Each core window of our 4,160 V dry-type transformer needs an insulating barrier at either end, between the earthed yoke and the coils; that makes 600 a year. Measured from the middle of the yoke's window face, the face is 264 mm deep and 355 mm high between the limbs, and carries four tape bands, 19 mm wide and 1 mm proud, centred 47.5 and 142.5 mm above and below; steel clamp angles begin 22.6 mm behind the face, 140 to 149.5 mm out to front and rear, while the coils end 26 mm in front of it and their nearest live turns 57 mm. A wedge 90 mm wide and 328 mm high, loaded along its middle by a block 50 mm wide, presses the barrier onto the bands with about 12 kN, cooling air must pass to the front and rear of that wedge, and the insulation is a 220 °C system with 30 kV impulse.

The barrier has to insulate without taking the air's room, so it is a thin sheet that lies flat on the yoke's bands. At 1.5 mm thick it leaves 26 - 1 - 1.5 = 23.5 mm between itself and the coils.

Aramid suits the 220 °C system, and at this thickness it can be cut with a rule die and folded. The two folds have an inside radius of 3 mm.

- **Height, 328 mm:** the same as the wedge, so the wedge bears on paper over its whole height. It covers the outermost bands by 12 mm and stays 13.5 mm clear of each limb.
- **Legs, 24 mm:** they turn back along the yoke's front and rear and end 1.1 mm short of the clamp angles. A flat sheet would leave the yoke's flanks open there.
- **Width, 299 mm over the legs:** flush with the angles' outer faces.

The wedge bears on the four bands, and is too thin to spread the push much beyond the 50 mm wide block behind it, so the paper there sees about 12,000 / (4 × 19 × 50) = 3.2 MPa.

CAD program (OpenSCAD, mm):

```openscad
// Yoke wrap. It lies on the yoke's bands, so that the air of the ducts passes between it and the coils' ends.
// x = 0 is its face toward the coils, 2.5 mm in front of the yoke's window face; x runs back past the yoke, and z up from the window's middle.

$fn = 96;

ANGLE_T = 9.5;
CLAMP_Y = 140;
FACE_Y = CLAMP_Y + ANGLE_T;
WRAP_T = 1.5;
WRAP_H = 328;
WRAP_LEG = 24;
WRAP_R = 3;
eps = 0.01;

// A rectangle from u0 to u1, centred on y, with its two corners at u0 rounded.
module channel(u0, u1, half_y, r) {
    hull() {
        for (s = [-1, 1])
            translate([u0 + r, s * (half_y - r)])
                circle(r);
        translate([u1 - 1, -half_y])
            square([1, 2 * half_y]);
    }
}

linear_extrude(height = WRAP_H, center = true)
    difference() {
        channel(0, WRAP_LEG, FACE_Y, WRAP_R + WRAP_T);
        channel(WRAP_T, WRAP_LEG + eps, FACE_Y - WRAP_T, WRAP_R);
    }
```
